- Carries a rocking steam cylinder on the left of a toy locomotive and ports its steam.
- Datum: the pivot axis at the port face. Distances run forward, up and inboard.
- The cylinder's flat shoe rocks 12.5° each way on the face. Its 1.3 mm port lies 7 mm ahead of the pivot. Steam enters at the upper end of the swing and leaves inboard at the lower end. At mid-swing both are shut.
- The pivot pin is 3.96 mm. Its spring, 5.8 mm outside, presses with 11.6 N on the block's inboard side, 7 mm from the face.
- Steam comes through a 3 mm spigot, 2.2 mm long, on the inlet's axis; its 4 mm shoulder meets the inboard side.
- The 1 mm frame has its outer face 4 mm inboard. It ends 4.5 mm below the pivot and bends from 8.3 mm behind it. Its opening is cut to suit.
- Steam at up to 1.8 bar, oil and water.
- 300 a year.

The swing sets the ports: 7 × cos 12.47° = 6.83 mm ahead of the pivot, and 7 × sin 12.47° = 1.51 mm above and below it. At 1.3 mm diameter, they leave the shoe's port covered by 0.22 mm on each side at mid-swing.

The block is milled from C360 brass, which brazes to steel and laps flat. A 4 mm thick pad stands on the frame, and a 14 × 10 mm tenon passes through the frame's opening and locates it. The pad stops 4 mm below the pivot and 8 mm behind it, inside the frame's edge and bend.

The pivot hole is 4 mm for the first 3 mm and 4.2 beyond. So short a bearing lets the shoe settle flat. The inlet opens into a 3.1 mm socket for the spigot, 0.8 mm from the exhaust hole.

Face, ports and pivot hole are cut in one set-up, because their places time the engine. The face is lapped after brazing, and stays unpainted.

The model, in CadQuery:

```python
"""Left port block. The origin is the pivot, on the middle plane of the engine; the front is toward -x, the port face at y = -22."""

from math import asin, cos, sin
import cadquery as cq

LEFT, RIGHT = -1, 1  # the right side mirrors the left
SOLDER = 0.1
EDGE = 0.3
THROW = 9.5
PIVOT_X = -44
FACE_Y = 22
PORT_D = 1.3
PORT_ARM = 7
SWING = asin(THROW / -PIVOT_X)
PORT_X, PORT_RISE = -PORT_ARM * cos(SWING), PORT_ARM * sin(SWING)  # inlet above, exhaust below
PIVOT_D = 4
PIVOT_LAND, PIVOT_CLEAR = 3, 4.2  # a short bearing lets the shoe settle flat on its face
NOSE_Y = 18
PAD_AT, PAD_L, PAD_H, PAD_R = (-1.75, 2.25), 19.5, 12.5, 2.5
TENON_AT, TENON_L, TENON_H, TENON_R, TENON_Y = (-3, 2), 14, 10, 1.5, 15
STRUT_SPIGOT = 3
STRUT_SUNK = 2.2


def drill(d, depth, x, z):
    """A drill with a conical point, sunk from the tenon's end towards the face."""
    return (
        cq.Workplane("XY", origin=(x, -TENON_Y, z))
        .polyline([(0, 0), (d / 2, 0), (d / 2, -depth), (0, -depth - 0.3 * d)])
        .close()
        .revolve(360, (0, 0, 0), (0, 1, 0))
    )


side = LEFT

pad = (
    cq.Workplane("XZ")
    .workplane(offset=NOSE_Y)
    .center(*PAD_AT)
    .rect(PAD_L, PAD_H)
    .extrude(FACE_Y - NOSE_Y)
    .edges("|Y")
    .edges("<Z")
    .fillet(PAD_R)
)
tenon = (
    cq.Workplane("XZ")
    .workplane(offset=TENON_Y)
    .center(*TENON_AT)
    .rect(TENON_L, TENON_H)
    .extrude(NOSE_Y - TENON_Y)
    .edges("|Y")
    .fillet(TENON_R)
)
pivot = cq.Workplane("XZ").circle(PIVOT_D / 2).extrude(FACE_Y)
# the inlet meets the socket for the steam spigot; the exhaust blows inward, between the rails
ports = (
    cq.Workplane("XZ")
    .pushPoints([(PORT_X, PORT_RISE), (PORT_X, -PORT_RISE)])
    .circle(PORT_D / 2)
    .extrude(FACE_Y)
)

result = (
    pad.union(tenon)
    .cut(pivot)
    .cut(drill(PIVOT_CLEAR, FACE_Y - PIVOT_LAND - TENON_Y, 0, 0))
    .cut(drill(STRUT_SPIGOT + SOLDER, STRUT_SUNK + EDGE, PORT_X, PORT_RISE))
    .cut(ports)
)
if side == RIGHT:
    result = result.mirror("XZ")
```
